On top of a delivery robot's lid, two long pieces are to take the screws of the hinge arms and keep parcels off the glossy lid panel. Distances are rearward from the hinge axis.

- The panel is flat, from 40 to 376 mm, and reaches 134 mm either side of the lid's middle. Each piece lies 107 mm from the middle.
- M4 screws come up through the lid at 92, 180 and 295 mm and stand 5.5 mm out of the panel. No screw may show on top.
- The first two hold a hinge arm; the third holds a rib of the beam that carries the latch's striker, which is also bonded to the lid. The lid's clutch slips at 10 N·m; shared by two arms, with screws 88 mm apart, that is 57 N a screw.
- Bags and sleeves slide across the lid and mustn't catch.
- Rain and sun.
- 120 a year.

Screws that end inside the piece need a thread with a closed top. Each rail has three blind holes, 5 mm wide and 6.5 deep, for M4 brass inserts 6 mm long. With a height of 8 mm, 1.5 mm of skin remains above them. The first two inserts each pass 57 N into the nylon round them; the third takes a share of the latch's pull, which isn't worked out here.

The rail is 290 mm long and 22 mm wide, so it spans all three screws and spreads their clamping force over the panel. Both ends ramp up over 30 mm from a 1 mm edge, and the flanks lean in by 3 mm with rounded tops, so a bag rides over.

Between the screws the underside is hollowed 5 mm deep and 12 mm wide, which saves material and leaves solid seats round the inserts. It is sintered in PA12 and painted, without a mould.

Rain can creep under the rail, and would follow the screws through the lid to the cargo. So each hole gets an unbroken 2 mm bead of neutral silicone round it, laid on a 9 mm circle before the rail is screwed down; the acid kind would corrode the brass. Between hole and hollow the seat is 4.5 mm wide, enough for the bead. All three screws are tightened before it skins, so that it spreads to a thin film and the rail still bears on the panel. A rail that has been lifted off needs fresh beads.

The model, in FreeCAD:

```python
"""Rail; x runs rearward with the hinge axis at x = -140, y = 0 is the rail's own middle, and z = 0 the panel's top."""

import FreeCAD as App
import Part
from FreeCAD import Vector

RAIL_X0 = -88
RAIL_X1 = 202
RAIL_W = 22
RAIL_H = 8
RAIL_RAMP = 30
RAIL_SCREWS = (-48, 40, 155)


def prism(points, way):
    """A solid from the outline through points, extruded by the vector way."""
    return Part.Face(Part.makePolygon([*points, points[0]])).extrude(way)


def round_top(shape, r, length):
    """Round the edges of this length at the rail's full height."""
    edges = [e for e in shape.Edges if e.CenterOfMass.z > RAIL_H - 0.01 and abs(e.Length - length) < 0.01]
    return shape.makeFillet(r, edges)


side = prism([Vector(x, -RAIL_W / 2, z) for x, z in (
    (RAIL_X0, 0), (RAIL_X1, 0), (RAIL_X1, 1), (RAIL_X1 - RAIL_RAMP, RAIL_H), (RAIL_X0 + RAIL_RAMP, RAIL_H), (RAIL_X0, 1),
)], Vector(0, RAIL_W, 0))
section = prism([Vector(RAIL_X0, y, z) for y, z in (
    (RAIL_W / 2, 0), (RAIL_W / 2 - 3, RAIL_H), (-RAIL_W / 2 + 3, RAIL_H), (-RAIL_W / 2, 0),
)], Vector(RAIL_X1 - RAIL_X0, 0, 0))
rail = round_top(side, 40, RAIL_W).common(round_top(section, 4, RAIL_X1 - RAIL_X0))

for x0, x1 in zip(RAIL_SCREWS, RAIL_SCREWS[1:]):
    rail = rail.cut(Part.makeBox(x1 - x0 - 14, RAIL_W - 10, RAIL_H - 3, Vector(x0 + 7, -RAIL_W / 2 + 5, 0)))
for x in RAIL_SCREWS:
    rail = rail.cut(Part.makeCylinder(5 / 2, 6.5, Vector(x, 0, 0)))  # for inserts; a bead of silicone round each keeps rain from the screws

result = rail.removeSplitter()
Part.show(result)
```
